This upright post fills each corner of a wooden burial casket, joins two walls and is seen from outside.
- Datum: the corner of the casket's outline, in plan. Both walls are 18 mm thick, with outer faces 52 mm and inner faces 70 mm in from the outline. Each wall ends square, 110 mm from the corner.
- It stands on the base and carries the ledge, 212 mm above.
- The base's flat top begins 39 mm in from the outline; stay behind that line.
- Inside, the lining runs straight from one wall end's inner edge to the other's. Nothing may stand beyond it.
- It must cover both wall ends. Some ringed ornament is wanted at top and bottom.
- Indoor use, brief rain; dark red polished finish.
- 1,200 a year.

The lining cuts straight across the corner, so the post can be a half round with its flat back on that line. I turn it whole in cherry, grain upright, and rout the back half away. With its axis 90 mm in from both outlines and a radius of 50 mm, its front stays 40 mm in, just behind the edge of the base's top.

Two right-angled vees in the back, 41 mm either side of the axis, each take the outer corner of an 18 mm wall. They locate the walls and give glue faces on end and outside. The round then laps 12.5 mm over each wall's face and hides its end.

Three coves at each end make the rings. They are 4.5 mm deep, which still leaves a lap of 5 mm over the wall at their floor; their edges are rounded 2.5 mm.

CAD program (OpenSCAD, mm):

```openscad
// Pillar, lying along x. The origin is on its axis at mid-height, 90 mm in from both outlines; the flat back lies on z = 0 and the round faces the casket's corner, at +z.

$fn = 96;

PLY = 18;
WALL_OUT = 52;
BASE_TOP = 88;
LEDGE_LOW = 300;
PILLAR_R = 50;
PILLAR_IN = 90;
PILLAR_HIGH = LEDGE_LOW - BASE_TOP;
COVES = [8, 22, 36];  // from each end of a pillar
COVE_R = 4.5;
COVE_BLEND = 2.5;
NOTCH = PILLAR_IN + 20;

eps = 0.01;

// Points of an arc, without its last one.
function arc(centre, r, from, to, steps) = [
    for (i = [0 : steps - 1])
        let (a = from + (to - from) * i / steps)
        centre + r * [cos(a), sin(a)]
];

// Section of a cove and its blends, with x outwards and y along the pillar.
module cove() {
    reach = COVE_R + COVE_BLEND;
    run = sqrt(pow(reach, 2) - pow(COVE_BLEND, 2));  // from a cove's centre to the end of its blend
    turn = acos(COVE_BLEND / reach);  // angle of a blend, up to where it meets the cove

    polygon(concat(
        arc([-COVE_BLEND, -run], COVE_BLEND, 0, turn, 8),
        arc([0, 0], COVE_R, 180 + turn, 180 - turn, 16),
        arc([-COVE_BLEND, run], COVE_BLEND, -turn, 0, 8),
        [[0, run], [eps, run], [eps, -run]]
    ));
}

// Half the lengthwise section of a pillar, with three coves at each end.
module pillar_outline() {
    difference() {
        translate([0, -PILLAR_HIGH / 2])
            square([PILLAR_R, PILLAR_HIGH]);
        for (side = [-1, 1], x = COVES)
            translate([PILLAR_R, side * (PILLAR_HIGH / 2 - x)])
                cove();
    }
}

// root of the vee that takes a wall's corner
SEAT_Y = (NOTCH - WALL_OUT) / sqrt(2);
SEAT_Z = PLY / sqrt(2);

module seats() {
    rotate([90, 0, 90])
        linear_extrude(height = 2 * PILLAR_HIGH, center = true)
            for (y = [-SEAT_Y, SEAT_Y])
                translate([y, 0])
                    circle(r = SEAT_Z, $fn = 4);
}

difference() {
    rotate([90, 0, 90])
        rotate_extrude(angle = 180, $fn = 144)
            pillar_outline();
    seats();
}
```
